- Leads a syringe needle, 0.72 mm across, down a valve's shaft, and passes the push of a plastic guide to a soft needle seal.
- Places are measured along the needle's axis from the guide's mouth:
  - 4.0 mm: shoulder in the guide that pushes the tube. The guide's socket starts at 1.65 mm bore and runs to 8.0 mm.
  - to 28.3 mm: shaft hole of 3.3 mm.
  - 28.3 to 46.8 mm: shaft hole of 1.7 mm.
  - 47.2 mm: front of the needle seal when free, in a 1.8 mm seat. Its lead-in is 1.1 mm across. It should be held with a slight squeeze.
- The guide is pressed in by thumb to take up wear; allow 30 N along the tube.
- Rinsing wets it with water, alcohols or acetonitrile, 4 to 80 °C.
- Quantity: 3,000 a year.

This is a plain length of drawn 316 tube, cut square at both ends. It needs no other feature, because the guide and the seal shut it in.

From shoulder to seal is 47.2 − 4.0 = 43.2 mm. The tube is 43.24 mm, and the extra 0.04 mm squeezes the seal.

The outside is 1.6 mm. It slides in the 1.7 mm shaft hole, which lines it up with the seal, and is loose in the guide's socket. The 0.9 mm bore gives the needle 0.18 mm of play, yet is smaller than the seal's 1.1 mm lead-in, so the needle's tip cannot miss it.

Much of the tube stands free in the 3.3 mm hole, so I checked it as a strut. Pinned over its whole length it would buckle at π² × 193,000 × 0.29 / 43.24² = 295 N, about ten times the push. The steel withstands the rinsing liquids and a needle sliding through it.

The part in OpenSCAD (millimetres):

```openscad
// Needle tube. z = 0 is its front end, on the guide's shoulder, 4.0 mm in from the guide's mouth.
// The tube runs from there toward -z, to the needle seal.

$fn = 96;

BODY_L = 21;
STOP_RING_L = 8;
STATOR_RING_L = 13.5;
CERAMIC_L = 3;
BACKING_L = 2;
NEEDLE_REACH = 49.8;
GUIDE_THROAT_END = 4;
NEEDLE_TUBE_D = 1.6;
NEEDLE_TUBE_BORE = 0.9;
NEEDLE_SEAL_L = 2;
NEEDLE_SEAL_FLOOR = 0.6;
NEEDLE_SEAL_SQUEEZE = 0.04;
NOSE_L = 6.5;
Z_STOP_RING = -BODY_L;
Z_STATOR_RING = Z_STOP_RING - STOP_RING_L;
Z_STATOR = Z_STATOR_RING - STATOR_RING_L;
Z_LAND = Z_STATOR + NOSE_L;
Z_SEAL = Z_LAND + BACKING_L + CERAMIC_L;
Z_GUIDE = Z_SEAL + NEEDLE_REACH;
Z_NEEDLE_SEAL = Z_SEAL + NEEDLE_SEAL_FLOOR + NEEDLE_SEAL_L;
NEEDLE_TUBE_L = Z_GUIDE - GUIDE_THROAT_END - Z_NEEDLE_SEAL + NEEDLE_SEAL_SQUEEZE;

outside = NEEDLE_TUBE_D;
bore = NEEDLE_TUBE_BORE;
length = NEEDLE_TUBE_L;
eps = 0.01;

translate([0, 0, -length])
    difference() {
        cylinder(d = outside, h = length);
        translate([0, 0, -eps])
            cylinder(d = bore, h = length + 2 * eps);
    }
```
